Each end of a 12 kN screw actuator needs a pin that fitters can take out for service. The actuator's eye is 30 mm wide with a 16 mm bore. It sits between two welded lugs, 6 mm thick and also bored 16 mm, whose outer faces are 43 mm apart.

The eye swings through up to 53 degrees as a loaded platform rises, a few times an hour. Road salt and mop water reach the joint. With two joints on each machine, we need 300 pins a year.

The pin is loaded in double shear: 12,000 / (2 × 200) = 30 MPa. Bending is what counts. With 6 kN in each lug and 11 mm between the lug's centre and that of the half eye, it comes to 165 MPa, which C45 carries well. It is turned and zinc-plated against the salt. The swinging eye wears the zinc off where it rubs, so the pin is greased when it is fitted and at every service; dry, it could rust fast in its bores.

The diameter is 15.97 mm, a slip fit that pushes in by hand. A 22 mm head, 4 mm thick, stops it on one side. On the other, a 12 mm groove for an E-clip starts 43.5 mm from the head and leaves 0.5 mm of end play over the lugs. The groove lies outside them, so it takes none of the bending. A tapered tip leads the pin through the three bores.

The part in CadQuery (millimetres):

```python
"""Tilt actuator pin."""

import cadquery as cq

SLIP_FIT = 0.03
JACK_LUG_T = 6
JACK_EYE_W = 30
JACK_PIN_D = 16


def pin_profile(diameter, grip, groove=None, clip=0):
    """Headed pin, a slip fit, with its head above z = 0; an E-clip's groove lies just past the grip."""
    r, head = (diameter - SLIP_FIT) / 2, diameter / 2 + 3
    end = -grip - (clip + 3.5 if groove else 0)
    cut = [(r, -grip - clip - 0.05), (groove / 2, -grip - clip - 0.05), (groove / 2, -grip), (r, -grip)] if groove else []
    return [(0, end), (r - 0.8, end), (r, end + 1.2), *cut, (r, 0), (head, 0), (head, 3.5), (head - 0.5, 4), (0, 4)]


JACK_GRIP = JACK_EYE_W + 2 * JACK_LUG_T + 1.5
JACK_PIN = pin_profile(JACK_PIN_D, JACK_GRIP, 12, 1.3)

result = cq.Workplane("XZ").polyline(JACK_PIN).close().revolve(360, (0, 0), (0, 1))
```
